Two upright joints of a hand-guided medical arm turn on this part, 500 a year. Worst load: 1020 N m overturning, 1 kN along the axis, 100 N m from the brake.

Distances are from the face that bolts to one of the joint's two links. That link offers a 42 mm pilot bore, 3.5 deep, and six M10 clearance holes on radius 46, at 30° + 60° steps. Going up:

- 18 to 41 and 77 to 100: taper roller bearings, 60 x 95 x 23
- 100 to 111: lock nut KM12, M60 x 2, with its own locking insert, so it needs no tab washer
- 122 to 156: brake hub, 45 mm bore, with a 14 x 9 x 28 key and a circlip above

A 12 mm stop pin stands at radius 57, at 0°. It reaches from 8 mm behind that face, in a 12.1 mm hole in the link, to 24 mm above it. Five to seven cables, 3 to 7 mm thick, pass up the middle and twist as the joint swings; they must meet no sharp edge.

The cables need a hollow part, and the bearings fix its outside at 60 mm. With a 25 mm bore the section at the first bearing sees 1020 N m / 20.6 cm³ = 50 MPa, which is low for 42CrMo4. I turn it from bar with the bearing and hub seats in one chucking, so bearings and brake run true to each other.

A 130 mm flange, 16 thick, takes the six M10 threads and the reamed hole for the stop pin. A 3 mm pilot behind it centres the joint. The shoulder at 18 mm carries the first bearing; the nut closes the pair against it.

Above the nut the diameter steps down to the 45 mm hub seat, with its keyway and a circlip groove. The bore flares to 31 mm over the last 5 mm, so the twisting cables lie on a slope. The flare starts level with the hub's end and still leaves 7.6 mm of wall under the groove.

The cables pass the bore's other mouth too, at the pilot. Left plain, it would be a bare 90° corner and miss the brief, so I round it to 2 mm. The flare has two blunter corners: its rim, of 121°, is rounded to 1 mm, and its foot, of 149°, where the cables bend onto the slope, to 2 mm.

The model, in build123d:

```python
"""Spindle."""

import math
from functools import cache
from build123d import *

BOSS_Z = (18, 113)
CUP_AT = (41, 77)
TAPER = (60, 95, 23)
HUB_Z, HUB_BORE, KEY = (122, 156), 45, (14, 9, 28)  # the key is fitted without play
SPINDLE_PILOT = (42, 3)
BIG_STOP_R, BIG_STOP_D = 57, 12
X = Vector(1, 0, 0)
Z = Vector(0, 0, 1)
CUT = Mode.SUBTRACT


def level(z):
    return Plane.XY.offset(z)


def polar(r, angle):
    return r * math.cos(math.radians(angle)), r * math.sin(math.radians(angle))


def outline(corners, plane=Plane.XY, inset=0.0):
    """A polygon with rounded corners, drawn in by inset."""
    spots = [Vector(c[0], c[1]) for c in corners]
    hand = math.copysign(1, sum(a.cross(b).Z for a, b in zip(spots, spots[1:] + spots[:1])))
    bends = []
    for k, corner in enumerate(corners):
        come, go = (spots[k] - spots[k - 1]).normalized(), (spots[(k + 1) % len(spots)] - spots[k]).normalized()
        turn = math.atan2(come.cross(go).Z, come.dot(go))
        inward = Z.cross(come + go).normalized() * hand
        spot = spots[k] + inward * (inset / math.cos(turn / 2))
        r = corner[2] if len(corner) > 2 else 0
        r = r and max(r - inset * hand * math.copysign(1, turn), 1.0)
        reach, sag = r * math.tan(abs(turn) / 2), r / math.cos(turn / 2) - r
        bends.append((spot - come * reach, spot + inward * (sag * hand * math.copysign(1, turn)), spot + go * reach))
    edges = []
    for (a, middle, b), following in zip(bends, bends[1:] + bends[:1]):
        if (a - b).length > 1e-6:
            edges.append(Edge.make_three_point_arc(a, middle, b))
        if (b - following[0]).length > 1e-6:
            edges.append(Edge.make_line(b, following[0]))
    return plane * Face(Wire(edges))


def rod(d, a, b, end_d=None):
    """A round bar, or a cone, from point a to point b."""
    way = Vector(b) - Vector(a)
    start = Plane(origin=a, z_dir=way)
    return Solid.make_cone(d / 2, end_d / 2, way.length, start) if end_d else Solid.make_cylinder(d / 2, way.length, start)


def turned(profile):
    """The solid of revolution about z of corners (radius, z)."""
    return Solid.revolve(outline(profile, Plane.XZ), 360, Axis.Z)


def upright(d, x, y, z0, z1, end_d=None):
    return rod(d, (x, y, z0), (x, y, z1), end_d)


def at(x, y, z, way=Z):
    """A place whose z points along way, out of the work."""
    return Location(Plane(origin=(x, y, z), z_dir=way))


def circle_of(r, angles, z, way=Z):
    return [at(*polar(r, a), z, way) for a in angles]


PITCH = {2.5: 0.45, 3: 0.5, 4: 0.7, 5: 0.8, 6: 1, 8: 1.25, 10: 1.5, 12: 1.75, 16: 2}
CLEARANCE = {2.9: 3.4, 3: 3.4, 4: 4.5, 5: 5.5, 5.5: 6.6, 6: 6.6, 8: 9, 10: 11, 12: 13.5}
CAP_HEAD = {3: (5.5, 2.5), 4: (7, 3), 5: (8.5, 4), 6: (10, 5), 8: (13, 6), 10: (16, 8), 12: (18, 10)}  # diameter, key
CAP, SUNK, BUTTON, GRUB, TAPPING = "ISO4762", "ISO10642", "ISO7380", "ISO4026", "TAPPING"


@cache
def make_screw(kind, m, length):
    r = m / 2
    head = {CAP: lambda: [(r, 0), (CAP_HEAD[m][0] / 2, 0), (CAP_HEAD[m][0] / 2, m), (0, m)], SUNK: lambda: [(r, -0.62 * m), (1.12 * m, 0), (0, 0)],
            BUTTON: lambda: [(r, 0), (0.95 * m, 0), (0.95 * m, 0.1 * m), (0.45 * m, 0.55 * m), (0, 0.55 * m)], GRUB: lambda: [(r, 0), (0, 0)],
            TAPPING: lambda: [(r, 0), (0.95 * m, 0), (0.95 * m, 0.5 * m), (0.6 * m, 0.8 * m), (0, 0.8 * m)]}[kind]()
    with BuildPart() as screw:
        add(turned([(0, -length), (0.4 * m, -length), (r, 0.1 * m - length), *head]))
        with BuildSketch(level(head[-1][1])):
            RegularPolygon(CAP_HEAD[m][1] / 2 if kind == CAP else 0.28 * m, 6, major_radius=False)
        extrude(amount=-0.45 * m, mode=CUT)
    return screw.part


def threaded(place, m, start, end):
    """A blind tapped hole between two depths under a place, with the drill going on below."""
    core = (m - PITCH[m]) / 2
    return place * turned([(0, -start), (m / 2, -start), (m / 2, -end), (core, -end), (core, -end - 2.5 * PITCH[m]), (0, -end - 2.5 * PITCH[m])])


def slot_hole(place, d, run, depth):
    """A hole under a place, drawn out by half of run each way."""
    with BuildPart() as slot:
        with BuildSketch(Plane(place.position, x_dir=run, z_dir=Plane(place).z_dir)):
            SlotCenterToCenter(run.length, d)
        extrude(amount=-depth)
    return slot.part


class Screws:
    """A set of like screws. grip is the thickness that they clamp; the same places give the holes and the screws.
    slots: for each screw, the way and the length by which its hole is drawn out, where a long moulding's shrinkage scatters."""

    def __init__(self, kind, m, length, grip, places, slots=None):
        self.kind, self.m, self.length, self.grip, self.places = kind, m, length, grip, places
        self.slots = slots or [Vector()] * len(places)
        self.bought = {"bought": f"{kind} {'' if kind == TAPPING else 'M'}{m}x{length}"}

    def seen_from(self, frame):
        return Screws(self.kind, self.m, self.length, self.grip, [frame * place for place in self.places])

    def holes(self, sunk=0):
        """Clearance holes, with a countersink, or a counterbore that deep."""
        r = CLEARANCE[self.m] / 2
        mouth = [(r, 0), (0, 0)]
        if self.kind == SUNK:
            mouth = [(r, r - 1.12 * self.m), (1.12 * self.m + 0.3, 0.3), (0, 0.3)]
        elif sunk:
            wide = CAP_HEAD[self.m][0] / 2 + 0.5
            mouth = [(r, 0), (wide, 0), (wide, sunk), (0, sunk)]
        hole = turned([(0, -self.grip - 0.3), (r, -self.grip - 0.3), *mouth])
        return [slot_hole(place, 2 * r, run, self.grip + 0.3) if run.length else place * hole for place, run in zip(self.places, self.slots)]

    def taps(self, through=0):
        """Tapped holes: blind, or through a wall that thick."""
        if through:
            return [place * upright(self.m, 0, 0, 0.3 - self.grip, -self.grip - through - 0.3) for place in self.places]
        return [threaded(place, self.m, self.grip - 0.3, self.length + 2 * PITCH[self.m]) for place in self.places]

    def pilots(self):
        """Core holes for screws that cut their own thread."""
        return [place * upright(round(0.8 * self.m, 1), 0, 0, -self.grip, -self.length - 2, round(0.8 * self.m, 1) - 0.025 * (self.length + 2 - self.grip)) for place in self.places]

    def threads(self, depth):
        """The tapped holes of a bought unit, as data: diameter, pitch and both ends."""
        return [{"male": False, "d": self.m, "pitch": PITCH[self.m], "from": list((p * Pos(0, 0, -self.grip)).position), "to": list((p * Pos(0, 0, -self.grip - depth)).position)} for p in self.places]

    def wells(self, height, t=0.0):
        """The cones of a cover that reach in to the screws' seats: t = 0 outside, t = grip the room for head and driver."""
        radii = [1.1 * self.m + self.grip - t + 0.5 + run.length / 2 for run in self.slots]
        cone = lambda r: turned([(0, t - self.grip), (r, t - self.grip, self.grip / 4 * (t == self.grip)), (r + 0.025 * height, height), (0, height)])
        return [place * cone(r) for place, r in zip(self.places, radii)]

    def placed(self, *frames):
        return [frame * place * make_screw(self.kind, self.m, self.length) for frame in frames or [Pos()] for place in self.places]


SPINDLE_BOLTS = Screws(CAP, 10, 35, 20, circle_of(46, range(30, 360, 60), -20, -Z))
SPINDLE_BORE, SPINDLE_L, NUT_Z = 25, 161, CUP_AT[1] + TAPER[2]
SPINDLE_PROFILE = [(65, 0), (65, 16), (36, 16), (36, BOSS_Z[0]), (30, BOSS_Z[0]), (30, NUT_Z - 3), (28.5, NUT_Z - 3), (28.5, NUT_Z + 1), (30, NUT_Z + 1), (30, 111), (28.5, 112.5),
                   (26, 112.5), (26, HUB_Z[0]), (22.49, HUB_Z[0]), (22.49, HUB_Z[1]), (21.25, HUB_Z[1]), (21.25, HUB_Z[1] + 1.85), (22.49, HUB_Z[1] + 1.85), (22.49, SPINDLE_L - 1), (21.5, SPINDLE_L)]
SPINDLE_MOUTH = [(SPINDLE_BORE / 2 + 3, SPINDLE_L, 1), (SPINDLE_BORE / 2, SPINDLE_L - 5, 2)]  # flared and rounded, for the cables that turn in it
SPINDLE_BACK = [(SPINDLE_PILOT[0] / 2 - 0.5, -SPINDLE_PILOT[1]), (SPINDLE_PILOT[0] / 2 - 0.02, 0.5 - SPINDLE_PILOT[1]), (SPINDLE_PILOT[0] / 2 - 0.02, 0)]
KEY_AT = Location(Plane((HUB_BORE / 2 - 5.5, 0, sum(HUB_Z) / 2), x_dir=Z, z_dir=X))


def make_key(size=KEY):
    width, height, length = size
    with BuildPart() as key:  # DIN 6885 A
        with BuildSketch():
            SlotOverall(length, width)
        extrude(amount=height)
    return key.part


with BuildPart() as spindle:
    add(turned([(SPINDLE_BORE / 2, -SPINDLE_PILOT[1], 2), *SPINDLE_BACK, *SPINDLE_PROFILE, *SPINDLE_MOUTH]))  # the bore's mouth at the pilot is rounded for the cables too
    add([KEY_AT * make_key(), upright(BIG_STOP_D - 0.02, BIG_STOP_R, 0, 0, 16), *SPINDLE_BOLTS.taps(16)], mode=CUT)

result = spindle.part
```
